Round a security camera's lens, a ring fills the hole in the dark face and keeps the night lamps' infrared light from reaching the lens sideways. 100,000 are needed a year.

All heights in mm along the lens axis, from one datum behind it:
- Face: wall from 37.1 to 38.7, with a Ø18.3 hole. The ring is put in from behind and can't come out forwards.
- Lens: Ø14 up to 36.2, narrowing to Ø12.6 at 36.9; its tip is at 39.2. Don't touch it, since it is focused before assembly.
- Lamp board: front face at 30.5. On it lies a foam ring, Ø21 outside, Ø14 inside and 2 thick, which must be squeezed by 0.7.
- Bosses nearby leave a radius of 10.9 behind the face.
- The front is in plain view and should cast no glare into the lens.

Light must find no way from the lamps to the lens, so the ring is an unbroken sleeve from the foam to the face. Its rear edge lies at 31.8 mm, which squeezes the foam from 2 to 1.3 mm. The foam in turn pushes the ring forward against the face, so it needs no screws or glue.

A flange 21 mm across stays behind the wall, and an 18 mm nose passes the hole. The nose stands 0.7 mm proud of the face and 0.2 mm ahead of the lens' tip, so the ring touches a table first. Only foam backs it, though: once it is pushed in by 0.2 mm the lens touches too, so the face must not be rested or pressed on a table.

The bore is 13.1 mm, 0.25 mm a side clear of the lens' front. Behind it the inside steps out to clear the 14 mm barrel by at least 0.4 mm, and the walls stay near 1.5 mm.

It is moulded in dark, opaque ABS. A matt cavity dulls reflections, and the gate is at the rear edge, out of sight.

The model, in build123d:

```python
"""Bezel."""

from functools import cache
from build123d import *

WALL = 1.6
FACE_Z = 38.7
BEZEL_D, BEZEL_TOP, BEZEL_FLANGE_D = 18, 39.4, 21
EMITTER_TOP = 30.5
SEAL_T, SEAL_SQUEEZE = 2, 0.7  # foam behind the bezel: thickness, and how far it is squeezed
BEZEL_BACK = EMITTER_TOP + SEAL_T - SEAL_SQUEEZE
LENS_NOSE_D = 12.6


def section(*points):
    """A half section through (radius, height) points, to revolve about z."""
    with BuildSketch(Plane.XZ) as sketch:
        Polygon(*points, align=None)
    return sketch.sketch


@cache
def make_bezel():
    r, flange, shoulder, nose = BEZEL_D / 2, BEZEL_FLANGE_D / 2, FACE_Z - WALL, LENS_NOSE_D / 2 + 0.25
    with BuildPart() as bezel:
        revolve(section(
            (nose, BEZEL_TOP), (r - 0.15, BEZEL_TOP), (r, BEZEL_TOP - 0.15), (r, shoulder), (flange - 0.1, shoulder), (flange, BEZEL_BACK),
            (flange - 1.5, BEZEL_BACK), (flange - 1.6, shoulder - 1.4), (r - 1.5, shoulder - 1.4), (r - 1.55, BEZEL_TOP - 1.4), (nose, BEZEL_TOP - 1.4)), Axis.Z)
    return bezel.part


result = make_bezel()
```
